- The seat and the forearm rest of a massage chair each swing on two pivots. This part is the fixed core of all four.
- Datum: the middle of a 25 mm wide square tube. The part goes right through it, square to its sides, and stays fixed in it.
- Two steel plates swing beside the tube, their inner faces 15 mm from the datum. They must not rub on the tube.
- An M6 bolt through plates and part is the axis.
- Up to 1,500 N across the axis.
- At two of the pivots a spring squeezes the plates on the part with 660 N. The friction must reach at least 0.5 N m, so that a prop stays where it is pointed.
- 8,000 a year.

A plain sleeve does all of this. I saw it from 10 x 2 mm precision steel tube, S235, and drill the bore out to 6.3 mm for the M6 bolt.

At 30 mm long it reaches from plate to plate and stands 2.5 mm out of the tube on each side. That keeps the plates off the tube and leaves room for the weld that holds the sleeve.

The bolt bears on it with 1,500 / (6 × 30) = 8 MPa. Each end face has 47 mm², so the spring presses with 14 MPa. Friction at 0.2 on a 4 mm mean radius, at both ends, gives about 1 N m, twice what is asked.

Bore and ends are masked when the welded tube is coated, since paint there would wear off and slacken the squeeze.

CAD program (OpenSCAD, mm):

```openscad
// Pivot boss. Welded through the square tube: it carries the bolt and keeps the plates off the tube. z = 0 is one end, 15 mm from the middle of the tube

$fn = 96;

BEAM_TUBE_SIZE = 30;
CHEEK = BEAM_TUBE_SIZE / 2;
BOSS_D = 10;
BOSS_BORE = 6.3;
BOSS_LONG = 2 * CHEEK;

eps = 0.01;

module tube(outside, bore, thick) {
    difference() {
        cylinder(d = outside, h = thick);
        translate([0, 0, -eps])
            cylinder(d = bore, h = thick + 2 * eps);
    }
}

tube(BOSS_D, BOSS_BORE, BOSS_LONG);
```
